Design the rod and handle of a toy's hand pump, 50,000 a year, worked by a child with wet hands. The worst push is 127 N.

Datum is the top face of the piston, which is 17.6 mm across and open at the top with an 11.2 mm bore, 8 mm deep. The rod is fixed there for good. It runs through a 15.4 mm round hole in the pump's collar, whose top is 75.6 mm above the datum at the bottom of the stroke. Fingers mustn't be trapped against it. Relief water has to pass up along the rod and out through that hole.

The relief valve is inside the piston. Its ball's top is 20.8 mm below the datum when shut and may rise 2 mm, no more. The ball's spring, 5 mm outside and 4 mm inside, needs guiding, and an end stop 8 mm below the datum.

A round rod would block the relief water, so the rod is a cross: 15 mm over the arms, 3 mm thick, with four channels between them. It carries 127 N on about 80 mm², under 2 MPa. Even as a free-standing column 96 mm long it would buckle only at about 500 N.

In the piston the cross steps down to 11 mm and is glued. The step sits on the piston's rim, so the push doesn't go through the glue. The cross's end, 8 mm down, is the spring's stop. From it a 3.4 mm pin runs on inside the spring and ends 2 mm above the ball, which limits its lift.

The knob starts at 96 mm, leaving 20 mm for fingers above the collar. A solid knob would sink badly, so it is five thin discs, 31 to 37.5 mm across, on a cross-shaped core. The whole part is one ABS injection moulding, split along its axis.

The model, in build123d:

```python
"""Plunger. z counts from the top of the piston."""

from math import radians, sqrt, tan
from build123d import *

DRAFT = 0.6
LEAD_IN = 0.4
PISTON_LENGTH = 28
PISTON_BORE = 11
PISTON_SEAT = 8
ROD_D = 15
ROD_ARM = 3
ROD_LENGTH = 96
KNOB_DISCS, KNOB_DISC, KNOB_PITCH, KNOB_CORE_D = (31, 35.5, 37.5, 35.5, 31), 2.3, 4.2, 28
SAFETY_BALL_D = 6
SAFETY_LIFT = 2
SAFETY_PIN_D = 3.4
SLOPE = tan(radians(DRAFT))
SAFETY_BALL = SAFETY_BALL_D / 2 * sqrt(2)  # the shut ball's centre, from the piston's lower end; its 90 degree seat has its tip in that end's face


def outline(points, plane=Plane.XY):
    with BuildSketch(plane) as sketch:
        Polygon(*points, align=None)
        if sketch.face().normal_at().Z < 0:
            Polygon(*points[::-1], align=None, mode=Mode.REPLACE)
    return sketch.sketch


def turned(points, mode=Mode.ADD):
    """Revolves (radius, z) points about z."""
    revolve(outline(points, Plane.XZ), Axis.Z, mode=mode)


def rod_section(across):
    """The pump rod's cross; the arm that lies along the mould's pull is drafted."""
    root = ROD_ARM / 2
    tip = root - across * SLOPE
    with BuildSketch() as section:
        Rectangle(2 * across, ROD_ARM)
        Polygon((root, 0), (tip, across), (-tip, across), (-root, 0), (-tip, -across), (tip, -across), align=None)
        Circle(across / 2, mode=Mode.INTERSECT)
    return section.sketch


with BuildPart() as part:
    for k, d in enumerate(KNOB_DISCS):
        z, half = ROD_LENGTH + KNOB_DISC / 2 + k * KNOB_PITCH, KNOB_DISC / 2
        with BuildPart():
            with BuildSketch(Plane.XZ):
                with Locations((0, z)):
                    SlotOverall(d, KNOB_DISC + 0.2)
                split(bisect_by=Plane.YZ)
            revolve(axis=Axis.Z)
            edge = half - d * SLOPE
            extrude(outline([(-d, z - edge), (0, z - half), (d, z - edge), (d, z + edge), (0, z + half), (-d, z + edge)], Plane.YZ), amount=d, both=True, mode=Mode.INTERSECT)
    extrude(Plane.XY.offset(ROD_LENGTH + KNOB_DISC / 2) * rod_section(KNOB_CORE_D), amount=(len(KNOB_DISCS) - 1) * KNOB_PITCH)
    extrude(rod_section(ROD_D), amount=ROD_LENGTH + KNOB_DISC / 2)
    extrude(rod_section(PISTON_BORE), amount=-PISTON_SEAT)
    pin, tip = SAFETY_PIN_D / 2, SAFETY_BALL + SAFETY_BALL_D / 2 + SAFETY_LIFT - PISTON_LENGTH  # guides the safety valve's spring and stops its ball
    turned([(0, tip), (pin - LEAD_IN, tip), (pin, tip + 2 * LEAD_IN), (pin, -PISTON_SEAT), (0, -PISTON_SEAT)])

result = part.part
```
